- Ties the left and right sides of a machine's welded stainless frame. It is used in three places: low at the rear, and at the top, front and rear.
- In each place it fits between two 20 mm square rails whose inner faces are 340 mm apart, flush with their tops.
- Measured from the tube's middle, the interfaces are:
  - both top places: a 2 mm steel deck lies on it, held by M5 × 12 screws from above, 145 mm either side;
  - top rear: a 2 mm steel panel lies on its rear face, held by M5 × 12 screws at mid-height, 110 mm either side;
  - low place: nothing is screwed to it.
- The deck carries switchgear. As a ceiling, take the whole machine's weight, 785 N, at mid-span.
- The low place is in a drip tray.
- Three per machine make 360 a year; a single part number is wanted.

One part for three places means drilling for the busiest one. The top rear tube needs two holes in its upper face and two in its rear face. The other places leave some or all of them empty, which costs less than keeping three nearly equal tubes apart. In the drip tray, though, a tube set the same way up as the others catches spills through its open upper holes. Its ends are welded shut, so without a drain water stands in it up to the rear holes, 4.5 mm deep. Turning it over is no cure: it lies on the tray's floor, which would cover the holes underneath. But the tray's gutter, 16 mm wide, runs under the tube 70 mm left of its middle, seen from the front. A 7 mm drain hole in the lower face there empties the tube into the gutter, down to a film, and leaves 4.5 mm either side for the frame's play in the tray. The same hole 70 mm to the right lets the tube be welded in either way round, as long as the drain holes face down. In the top places they do no harm.

The tube is 304, 20 mm square like the rails, with a 2 mm wall, and sawn to the 340 mm between them for welding. Even the whole machine hung from its middle gives 785 × 340 / 4 ≈ 67 N m. On a section modulus of 740 mm³ that is 90 MPa, against a yield of about 205. At the drain holes, 100 mm from the ends, the moment is 785 / 2 × 100 ≈ 39 N m and the modulus about 560 mm³, which gives 70 MPa.

M5 screws need rivet nuts in so thin a wall, hence 7 mm holes. They are countersunk to 8 mm, so that deck and panel, only 2 mm thick, are not held off by the nuts' heads. The two kinds of nut hole are 35 mm apart along the tube, so their nuts do not collide.

The model, in OpenSCAD:

```openscad
// Cross tube.

$fn = 96;

RIVET_NUT_D = 7;
RIVET_NUT_HEAD = 8;
WIDTH = 400;
SKIN = 10;
INNER = WIDTH / 2 - SKIN;
TUBE = 20;
TUBE_WALL = 2;
CROSS_L = 2 * (INNER - TUBE);
TUBE_R = 2.5;
DECK_SCREW_X = 145;
POWER_SCREW_X = 110;
TUBE_DRAIN_X = 70;  // the left one lies over the drip tray's gutter
TUBE_DRAIN_D = 7;
eps = 0.01;

module rounded_square(size, r) {
    offset(r = r) square(size - 2 * r, center = true);
}

module square_tube(length) {
    linear_extrude(length)
        difference() {
            rounded_square(TUBE, TUBE_R);
            rounded_square(TUBE - 2 * TUBE_WALL, TUBE_R - TUBE_WALL);
        }
}

// Countersunk hole for a rivet nut, through one wall, down from the origin.
module nut_seat() {
    r = RIVET_NUT_D / 2;
    head_r = RIVET_NUT_HEAD / 2;
    rotate_extrude()
        polygon([
            [0, -TUBE / 2],
            [r, -TUBE / 2],
            [r, r - head_r],
            [head_r + eps, eps],
            [0, eps]
        ]);
}

difference() {
    translate([-CROSS_L / 2, 0, 0]) rotate([90, 0, 90]) square_tube(CROSS_L);
    for (side = [-1, 1]) {
        translate([side * DECK_SCREW_X, 0, TUBE / 2]) nut_seat();
        translate([side * POWER_SCREW_X, TUBE / 2, 0]) rotate([-90, 0, 0]) nut_seat();
        // drain hole, through the lower wall
        translate([side * TUBE_DRAIN_X, 0, -TUBE / 2 - eps]) cylinder(d = TUBE_DRAIN_D, h = TUBE / 2);
    }
}
```
